This door closes the battery well in the underside of a floor robot and keeps the pack from rattling. Its recess is 38.5 x 96 mm with 8 mm corners and 4 mm deep; the well takes the middle 69.2 mm of the length, so there is a ledge only at each end. Measured from the recess's centre, posts for 2.6 mm thread-forming screws (heads 4.9 mm wide, 2.2 mm high) stand 43 mm to each side, level with the ledges. The pack's face is level with the ledges too, and a foam pad of 28 x 56 x 3 mm on it has to be squeezed to about 2 mm, which pushes back with some 6 N. Nothing may stand proud of the underside, which runs 10 mm above the floor. The owner opens it with a screwdriver. 100,000 a year.

The door is a shallow ABS tray, injection moulded, 37.8 x 95.3 mm at its rim, which leaves 0.3 mm all round at the ledges. It fills the 4 mm recess, so its face is flush. The inside is hollowed 2 mm deep: that leaves a 2 mm plate, and the same 2 mm is the room the squeezed pad needs. The 1.5 mm rim round it stiffens the long sides, which have no ledge under them.

Two 8 mm bosses stand on the screw posts, so the screws clamp solid plastic and don't bend the plate. Counterbores 5.4 mm wide and 2.5 mm deep sink the 2.2 mm heads and leave 1.5 mm under them. The outer walls have 1° of draft.

The model, in CadQuery:

```python
"""Battery door. The origin is the recess's centre, level with the ledges; z runs down toward the floor, so the outer face is at z = 4, and y runs along the door to the robot's left."""

import cadquery as cq

DRAFT = 1  # degrees: walls that show
UNDER_Z = 62
DOOR_L = 38.5
DOOR_W = 96
DOOR_R = 8
DOOR_Z = 58
DOOR_SCREW_Y = 43
SIDES = (1, -1)


def rounded(length, width, radius):
    return cq.Sketch().rect(length, width).vertices().fillet(radius)


screws = [(0, side * DOOR_SCREW_Y) for side in SIDES]

recess = (
    cq.Workplane("XY")
    .placeSketch(rounded(DOOR_L - 3.7, DOOR_W - 3.7, DOOR_R - 1.8))
    .extrude(2, taper=DRAFT)
)
bosses = cq.Workplane("XY").pushPoints(screws).circle(8 / 2).extrude(3)

door = (
    cq.Workplane("XY")
    .placeSketch(rounded(DOOR_L - 0.7, DOOR_W - 0.7, DOOR_R - 0.3))
    .extrude(UNDER_Z - DOOR_Z, taper=DRAFT)
    .cut(recess)
    .union(bosses)
)
door = (
    door.copyWorkplane(cq.Workplane("XY", origin=(0, 0, UNDER_Z - DOOR_Z)))
    .pushPoints(screws)
    .cboreHole(2 * 1.45, 2 * 2.7, 2.5)
)

result = door
```
